Insulation is needed between an incubator's hot-air box, 180 °C or slightly more, and the electronics behind it. Positions are (right of centre seen from the front, above the bench), in mm.

The space is 554 to 604 mm deep from the front face, 64 to 764 mm high, and 289 mm to each side. The mat goes in from behind, over these:

- fan plug, 124 mm, at (-20, 595); the fan comes out rearward with its 120 mm wheel
- gas pipe, 6 mm, (0, 695); sensor socket, 16 mm, (34, 686); probe, 6 mm, (0, 440)
- thermal cut-out, 32 mm long, (-60, 210), reset from behind
- heater ends, 8.5 mm, (±150, 100); earth tab, 6.3 mm, (115, 100)
- screw heads on the box: 8 mm at (±170, 100), 9.5 mm at (±200, 300)
- screw heads on the plate behind: 5.6 mm at (250, 302.5) and (250, 357.5)

No load. Annual quantity 1,500.

Every hole in this mat is a way for heat to reach the electronics, so I keep the holes small. The mat is ceramic fibre board, which bears the temperature. It is sawn from a 50 mm slab to 576 x 700 mm, which leaves 1 mm at each side for sliding it in.

The pipe, probe and socket get 0.5 mm all round: holes of 7, 7 and 17 mm. The fan's hole is 125 mm. Its plug fills that almost completely, and the 120 mm wheel still passes. The cut-out gets 40 mm, so that it can be reached from behind.

The heater's ends and earth tab have 14 mm holes, which keep the board 2.75 mm from the 8.5 mm ends. All screw heads share one size, 11 mm, to save a change of cutter. The thinnest web, between a heater end and its screw, is 20 - 7 - 5.5 = 7.5 mm.

All holes go right through, so the small ones are cored and the fan's is routed from one face.

The part in OpenSCAD (millimetres):

```openscad
// Back mat.

$fn = 96;

WIDTH = 680;
TOP = 815;
UNDER = 12;
MID = 440;
SHEET = 1;
BASE_T = 2;
HALF = WIDTH / 2;
MAT = 50;
MAT_PLAY = 1;
MAT_X = HALF - SHEET - MAT;
MAT_TOP = TOP - SHEET - MAT;
JACKET_X = MAT_X - MAT_PLAY;
JACKET_LOW = UNDER + BASE_T + MAT;
JACKET_BACK = 552;
PARTITION = JACKET_BACK + 2 * SHEET + MAT;
HEATER_X = 150;
HEATER_Z = 100;
HEATER_EARTH = 115;
FAN_PLUG = 124;

// Places in the mat, as [x, z]
NOZZLE = [0, 695];
SENSOR = [34, 686];
PROBE = [0, MID];
SUPPLY = [250, 330];
SUPPLY_SCREW = 27.5;
CUT_OUT = [-60, 210];
HEATER_ENDS = [for (x = [-HEATER_X, HEATER_X, HEATER_EARTH]) [x, HEATER_Z]];
FAN = [-20, 595];
POST_SCREWS = [for (x = [-200, 200]) [x, 300]];
HEATER_SCREWS = [for (x = [-HEATER_X - 20, HEATER_X + 20]) [x, HEATER_Z]];
SUPPLY_SCREWS = [for (v = [-SUPPLY_SCREW, SUPPLY_SCREW]) SUPPLY + [0, v]];

module pierce(places, d) {
    for (p = places)
        translate(p) circle(d = d);
}

module lead_throughs(play) {
    pierce([NOZZLE, PROBE], 6 + play);
    pierce([SENSOR], 16 + play);
}

module mat() {
    translate([0, PARTITION, 0])
        rotate([90, 0, 0])
            linear_extrude(height = MAT)
                difference() {
                    translate([-JACKET_X, JACKET_LOW])
                        square([2 * JACKET_X, MAT_TOP - JACKET_LOW]);
                    lead_throughs(1);
                    pierce([FAN], FAN_PLUG + 1);
                    pierce([CUT_OUT], 40);
                    pierce(HEATER_ENDS, 14);
                    pierce(concat(POST_SCREWS, HEATER_SCREWS, SUPPLY_SCREWS), 11);
                }
}

mat();
```
